Design the body of a mower's drive wheel, which carries up to 118 N and 5 N m. All distances run outward along the axle from the wheel's inner face. A metal hexagon insert, 17 mm across flats, sits in its middle from 14 to 39 mm. The gearmotor's fixed mount reaches 11 mm into the wheel, within 22 mm radius. Round it goes a soft moulded tread, 60 mm wide, with its ground at 85 mm radius and at least 4 mm thick. A cover disc snaps in from outside with four hooks at 90°, each 10 mm wide and lying between 60 and 62 mm radius, whose barbs point outward to 63 mm radius and catch behind a face at 35.5 mm. The wheel lives in wet grass and meets kerbs; 20,000 are made a year.

Glass-filled polypropylene takes these loads, doesn't swell in wet grass and costs little. It is injection moulded round the insert, so the hexagon is gripped without a press fit.

A web 3.5 mm thick joins boss and rim. It starts at 35.5 mm, so its inner side is the face that the cover's barbs catch. Four windows, 4.4 x 10.6 mm, let the hooks through.

A flat web alone would bend when the rim is pushed sideways against a kerb. Eight radial ribs, 18.5 mm deep and about 2 mm thick, run from boss to rim on the inner side. The boss is 25 mm across at its end and covers the insert's full length.

The rim is 81 mm in radius at the web, which leaves 4 mm for the tread. From there it falls by 1° to both edges. The mould can part at the web, and the low crown keeps the tread from creeping sideways.

The model, in CadQuery:

```python
"""Wheel body."""

import math
import cadquery as cq

HULL = 3.5  # the web's thickness, and the rim's on average
CORE_DRAFT = 0.6  # degrees, on the ribs
WHEEL_W = 60
RIM_R = 81
WEB_AT = 35.5
HUB_AT = 14
HOOK_R = 62
HOOK_W = 10
WHEEL_HUB_FLATS = 17
WHEEL_BOSS_D = 25


def tan(degrees):
    return math.tan(math.radians(degrees))


def turned(profile):
    """A solid of revolution about z through corners (r, z)."""
    return cq.Workplane("XZ").polyline(profile).close().revolve(360, (0, 0), (0, 1))


def rib(start, end, z0, z1, thick=1.8):
    """A drafted rib along x between two radii, rooted at z0."""
    long, narrowing = end - start, 2 * abs(z1 - z0) * tan(CORE_DRAFT)
    return (
        cq.Workplane("XY", origin=((start + end) / 2, 0, z0))
        .rect(long, thick)
        .workplane(offset=z1 - z0)
        .rect(long - narrowing, thick - narrowing)
        .loft(ruled=True)
    )


def rim_line():
    """The rim's outside, crowned at the web by its draft."""
    return [(RIM_R - WEB_AT * tan(1), 0), (RIM_R, WEB_AT), (RIM_R - (WHEEL_W - WEB_AT) * tan(1), WHEEL_W)]


def wheel_hub_blank():
    return (
        cq.Workplane("XY", origin=(0, 0, HUB_AT))
        .polygon(6, 2 * WHEEL_HUB_FLATS / math.sqrt(3))
        .extrude(WEB_AT + HULL - HUB_AT)
        .edges("|Z")
        .fillet(1)
    )


def wheel_hollows():
    """The rooms within the rim: the inner one round boss and ribs, and the outer one."""
    inside, top = RIM_R - HULL - 0.6, WEB_AT + HULL
    high = top - HUB_AT
    boss = cq.Solid.makeCone(
        WHEEL_BOSS_D / 2, WHEEL_BOSS_D / 2 + high * tan(1), high, cq.Vector(0, 0, HUB_AT), cq.Vector(0, 0, 1)
    )
    inner = (
        turned([(0, 0), (inside + 0.6, 0), (inside, WEB_AT), (0, WEB_AT)])
        .edges(">Z")
        .fillet(1.5)
        .cut(cq.Workplane(obj=boss))
    )
    spoke = rib((inside + 1.5) / 12, inside + 1.5, WEB_AT + 1, HUB_AT + 3, 2.2)
    for k in range(8):
        inner = inner.cut(spoke.rotate((0, 0, 0), (0, 0, 1), 22.5 + 45 * k))
    outer = (
        turned([(0, top), (inside, top), (inside + 0.6, WHEEL_W), (0, WHEEL_W)])
        .edges("<Z")
        .fillet(1.5)
    )
    return inner, outer


inner, outer = wheel_hollows()

# windows for the cover disc's hooks
windows = (
    cq.Workplane("XY", origin=(0, 0, WEB_AT))
    .polarArray(HOOK_R - 2, 0, 360, 4)
    .rect(4.4, HOOK_W + 0.6)
    .extrude(HULL)
)

result = (
    turned([(0, 0), *rim_line(), (0, WHEEL_W)])
    .cut(inner)
    .cut(outer)
    .cut(wheel_hub_blank())
    .cut(windows)
)
```
